One press on this cap starts or stops a robot sweeper, by way of a latching switch with a 3 mm square plunger that stands 6.5 mm out of the switch's housing at rest, returns by its own spring, needs about 3 N and travels 2 mm. Taking the centre of the plunger's top at rest as datum, the cap rises through a 17 mm hole in the shell, whose underside lies 2.8 mm up and whose outer face lies 6.4 mm up; a slot 3.1 mm wide runs from the hole to a lamp lens, whose near edge is 13 mm from the centre, and must be filled. It has to stay in place when the robot is upside down, and 100,000 are made a year.

The cap needs no fastener, since the shell can trap it. A 19.5 mm flange, 1.2 mm thick, sits under the 17 mm hole with 0.5 mm of float, so tolerances never hold the switch half pressed.

The cap's top stands 2.5 mm above the shell and still 0.5 mm above it at full travel. A neck 2.6 mm wide fills the slot, ends 0.3 mm short of the lens and keeps the cap from turning.

Inside, a stem with a 3.8 mm square socket drops 4 mm over the plunger. The loose fit lets the shell's hole centre the cap. Two slots core out the stem and leave a thin rib that bears on the plunger, to keep a sink mark out of the 1.6 mm roof. There ABS allows about 60% of the roof, or 0.95 mm. A stem 6.4 mm square at the roof would have walls of 1.45 mm, so it is 5.4 mm square, which brings its walls there to 0.95 mm and leaves 0.7 mm round the socket. The slots are 1.43 mm wide and thin the rib to 0.94 mm at the roof; at 1.35 mm they would leave it 1.1 mm. ABS suits a visible moulding, and it is parted and gated at the hidden flange.

CAD program (build123d, mm):

```python
"""Button. The origin lies on the plunger's axis, 50.6 mm under the plunger's top at rest; z points up and y toward the lamp lens."""

import math
from build123d import *

WALL, THIN = 1.6, 1.2
DRAFT = 0.6
SKIN_DRAFT = 1.0
ARC_R = 78.0
ARC_W = 21.0
BUTTON_Y = 51.0
BUTTON_D = 16.5
BUTTON_Z = 59.5
SEAT_Z = 53.4
FLANGE_D = 19.5
BUTTON_FLOAT = 0.5
FLANGE_Z = SEAT_Z - BUTTON_FLOAT
LAMP_L = 3.4
LAMP_Y = ARC_R - ARC_W / 2 - LAMP_L / 2 - 0.1
NECK_W, NECK_Z = 2.6, 58.0  # the button's neck, which reaches to the lamp
BOARD_T = 1.6
BOARD_Z = 34.0
BOARD_TOP = BOARD_Z + BOARD_T
PLUNGER = 3.0
PLUNGER_Z = BOARD_TOP + 15
ADD = Mode.ADD
CUT = Mode.SUBTRACT
ON_BASE = (Align.CENTER, Align.CENTER, Align.MIN)


def lean(height, draft=DRAFT):
    return abs(height) * math.tan(math.radians(draft))


def posts(places, root, tip, d, draft=DRAFT, mode=ADD):
    """Round bosses or holes along z, d across at the tip and growing toward the root."""
    with Locations(*[Plane((x, y, root), x_dir=(1, 0, 0), z_dir=(0, 0, tip - root)) for x, y in places]):
        if draft:
            Cone(d / 2 + lean(tip - root, draft), d / 2, abs(tip - root), align=ON_BASE, mode=mode)
        else:
            Cylinder(d / 2, abs(tip - root), align=ON_BASE, mode=mode)


def post(root, tip, d, draft=DRAFT, mode=ADD):
    posts([(0, 0)], root, tip, d, draft, mode)


def drafted(outline, root, tip, draft=DRAFT, mode=ADD):
    """Extrudes an outline along z, narrowing from the root to the tip."""
    faces = [Pos(0, 0, root) * (f if (f.normal_at().Z > 0) == (tip > root) else -f) for f in outline.faces()]
    extrude(faces, amount=abs(tip - root), taper=draft, mode=mode)


def oblongs(places, dx, dy, corner=0.0):
    with BuildSketch(mode=Mode.PRIVATE) as outline:
        with Locations(*places):
            RectangleRounded(dx, dy, corner) if corner else Rectangle(dx, dy)
    return outline.sketch


foot, stem, socket_w = FLANGE_Z - THIN, PLUNGER_Z - 4, PLUNGER + 0.8
with BuildPart() as button:
    post(FLANGE_Z, BUTTON_Z, BUTTON_D - 0.2, SKIN_DRAFT)
    fillet(button.edges().sort_by(Axis.Z)[-1], 1.2)
    with BuildPart() as neck:
        drafted(oblongs([(0, (LAMP_Y - LAMP_L / 2 - 0.3 - BUTTON_Y) / 2)], NECK_W, LAMP_Y - LAMP_L / 2 - 0.3 - BUTTON_Y, 0.9), foot, NECK_Z)
        fillet(neck.edges().group_by(Axis.Z)[-1], 0.6)
    # Flange that the shell traps, and a stem that sits loosely on the switch's plunger
    post(foot, FLANGE_Z, FLANGE_D, 0)
    post(foot, BUTTON_Z - WALL, BUTTON_D - 3, SKIN_DRAFT, CUT)
    drafted(oblongs([(0, 0)], socket_w + 1.6, socket_w + 1.6, 1), BUTTON_Z - WALL, stem)
    drafted(oblongs([(0, 0)], socket_w, socket_w), stem, PLUNGER_Z, DRAFT, CUT)
    drafted(oblongs([(0, 0)], socket_w + 0.4, socket_w + 0.4), stem, stem + 0.4, 45, CUT)
    # Slots core the stem out beside the rib that bears on the plunger; at the roof, rib and walls are under 60% of its thickness
    drafted(oblongs([(s * 1.11, 0) for s in (-1, 1)], 1.43, 3.65), PLUNGER_Z, BUTTON_Z - WALL, DRAFT, CUT)

result = button.part
```
